The feed beam of a moulder stands on two steel columns, each raised over 92 mm by a turning Tr24 × 5 steel screw, and this nut joins screw to column. The column is 70 mm in diameter, with a bore 40 mm wide and 50 mm deep in its foot and, round that, four M6 holes 13 mm deep, evenly spaced on a 54 mm circle, and it slides in a 70 mm socket into which the nut follows it. The beam weighs 4 kN, taken as equally shared by the two nuts; when its rollers press on timber they push up with 6.7 kN in all, so the load on each nut can turn round to about 1.4 kN upward; the screw turns slowly, at 46 rpm and only for setting, it is oiled weekly, and 720 nuts are made a year.

A steel screw turning under load wants a softer partner that doesn't seize, so the nut is CuSn12 bronze. It is sand-cast near to shape, because turning a 68 mm flange and a 40 mm stem from one bar would waste much of a costly metal; then it is turned and tapped.

The weight presses the column's foot onto a flange 12 mm thick. When the load reverses, four M6 screws hold the flange up, with about 0.35 kN on each. The flange is 68 mm across, 1 mm smaller all round than the socket, so it can follow the column in.

A stem 48 mm long fits the column's bore with 0.04 mm of play and keeps the thread on the column's axis. Thread runs through stem and flange, 60 mm or 12 turns. At 2 kN that is 2,000/(π × 21.5 × 2.5 × 12) = 1 MPa on the flanks, which keeps wear low.

CAD program (CadQuery, mm):

```python
"""Lift nut."""

import cadquery as cq

CLEARANCE = {3: 3.4, 4: 4.5, 5: 5.5, 6: 6.6, 8: 9, 10: 11, 12: 13.5, 16: 17.5}
COUNTERBORE = {3: 6.5, 4: 8, 5: 10, 6: 11, 8: 15, 10: 18, 12: 20}
PLAY = 0.04  # of a running fit, off the shaft

COLUMN_D = 70
LIFT_D = 24
LIFT_NUT_D = 40
LIFT_NUT_L = 48

flange_r = (COLUMN_D - 2) / 2
body_r = (LIFT_NUT_D - PLAY) / 2
start = -12
lead = 0.5

nut = (
    cq.Workplane("XZ")
    .polyline(
        [
            (LIFT_D / 2, start),
            (flange_r - lead, start),
            (flange_r, start + lead),
            (flange_r, 0),
            (body_r, 0),
            (body_r, LIFT_NUT_L - lead),
            (body_r - lead, LIFT_NUT_L),
            (LIFT_D / 2, LIFT_NUT_L),
        ]
    )
    .close()
    .revolve(360, (0, 0), (0, 1))
    .faces("<Z")
    .workplane(origin=(0, 0, start))
    .polarArray(27, 45, 360, 4)
    .cboreHole(CLEARANCE[6], COUNTERBORE[6], 7)
)

result = nut
```
